- Steadies a refrigerant filter drier, so that the thin brazed pipes at its ends don't carry it when the unit is shaken.
- Datum: the lower of two 3.3 mm rivet holes, on the outer face of a coil's 1 mm end plate. The other hole is 25 mm above. The plate ends 12 mm below the datum.
- Drier: upright, 20 mm across, held by a bought clip with a 12 mm band. The clip's M5 screw is 67 mm straight below the datum, and its seat is 35.7 mm out from the plate. The screw goes in from outside, and a spanner hardly reaches behind it.
- Drier axis: 12.3 mm beyond that seat and 15.5 mm to one side.
- Obstacle: a tube in a 9.2 mm collar leaves the plate 7 mm above the datum and 15.5 mm to the same side.
- Load: 0.12 kg with the pipework, 3 g up or down.
- Outdoor air. 4,000 a year.

The clip's seat lies below the end plate and 35.7 mm further out, so the stay is a Z-shaped strip. Its upper part lies flat on the plate under two rivets, a step carries it outward, and its lower part takes the clip.

It is punched and bent from 1.2 mm galvanised steel. The jolt is 0.12 x 29.4 = 3.5 N, acting 47 mm out from the upper part. At the lower rivet hole 14.7 mm of width is left, so the stress is 3.5 x 47 / (14.7 x 1.2² / 6) = 47 MPa, low for soft steel.

The strip is 18 mm wide. That leaves 15.5 - 4.6 - 9 = 1.9 mm to the tube's collar, so it can't be much wider. It also leaves 5.8 mm of metal on each side of the 6.4 mm hole for a pressed-in M5 nut. With that nut the clip is tightened from outside with a driver alone.

The part in FreeCAD (millimetres):

```python
"""Drier stay.

The origin is the middle of the clip's screw hole, on the clip's seat; y points up, and z out from the coil's end plate.
The brief's datum, the lower rivet hole on the plate's outer face, lies at (0, 67, -35.7).
"""

import FreeCAD as App
import Part
from FreeCAD import Vector

T_CLINCH = 1
T_HEAVY = 1.2
EDGE = 9  # from the strip's ends to the middles of the nearest holes
RIVET_HOLE = 3.3
CLINCH = {3: (4.2, 6.3, 1.5), 4: (5.4, 7.9, 2), 5: (6.4, 8.7, 2)}
PACK, PACKS = 50, 7
COIL_X, COIL_LENGTH = -191, PACK * PACKS
COMPRESSOR_X = 90
ACCUMULATOR_OUT = 78
SUCTION_R = 20
SUCTION_X = COMPRESSOR_X + ACCUMULATOR_OUT + 2 * SUCTION_R
DRIER_D = 20
BAND_T = 0.8
CUSHION_T = 1.5
STAY_W, STAY_STEP, STAY_RIVET_Z = 18, 40, (67, 92)  # the strip's width; heights of its step and rivets above the clip's screw

STAY_RISE = SUCTION_X - DRIER_D / 2 - CUSHION_T - BAND_T - (COIL_X + COIL_LENGTH + T_CLINCH)
STAY_RIVETS = [Vector(0, z, T_HEAVY - STAY_RISE) for z in STAY_RIVET_Z]


def folded(points, t, width):
    """Folded sheet, its width centred along x: points are the corners (y, z) of one face, and the metal lies to their left."""
    near = [Vector(0, y, z) for y, z in points]
    ways = [(b - a).normalize() for a, b in zip(near, near[1:])]
    lefts = [Vector(0, -w.z, w.y) for w in ways]
    far = [p + (a + b) * (t / (1 + a.dot(b))) for p, a, b in zip(near, lefts[:1] + lefts, lefts + lefts[-1:])]
    profile = Part.Face(Part.makePolygon(near + far[::-1] + near[:1]))
    sheet = profile.extrude(Vector(width, 0, 0)).translated(Vector(-width / 2, 0, 0))
    for k in range(1, len(near) - 1):
        inner, outer = (far[k], near[k]) if ways[k - 1].cross(ways[k]).x > 0 else (near[k], far[k])
        for corner, radius in ((inner, t), (outer, 2 * t)):
            edges = [e for e in sheet.Edges if e.CenterOfMass.distanceToPoint(corner) < 1e-4]
            sheet = sheet.makeFillet(radius, edges)
    return sheet


def pierce(piece, places, d, reach=4):
    """Holes along z at places of the piece."""
    return piece.cut([Part.makeCylinder(d / 2, 2 * reach, place - Vector(0, 0, reach)) for place in places])


bends = [(-EDGE, -T_HEAVY), (STAY_STEP, -T_HEAVY), (STAY_STEP, -STAY_RISE), (STAY_RIVET_Z[1] + EDGE, -STAY_RISE)]
stay = folded(bends, T_HEAVY, STAY_W)
stay = pierce(stay, [Vector(0, 0, 0)], CLINCH[5][0])
stay = pierce(stay, STAY_RIVETS, RIVET_HOLE)

result = stay
Part.show(result)
```
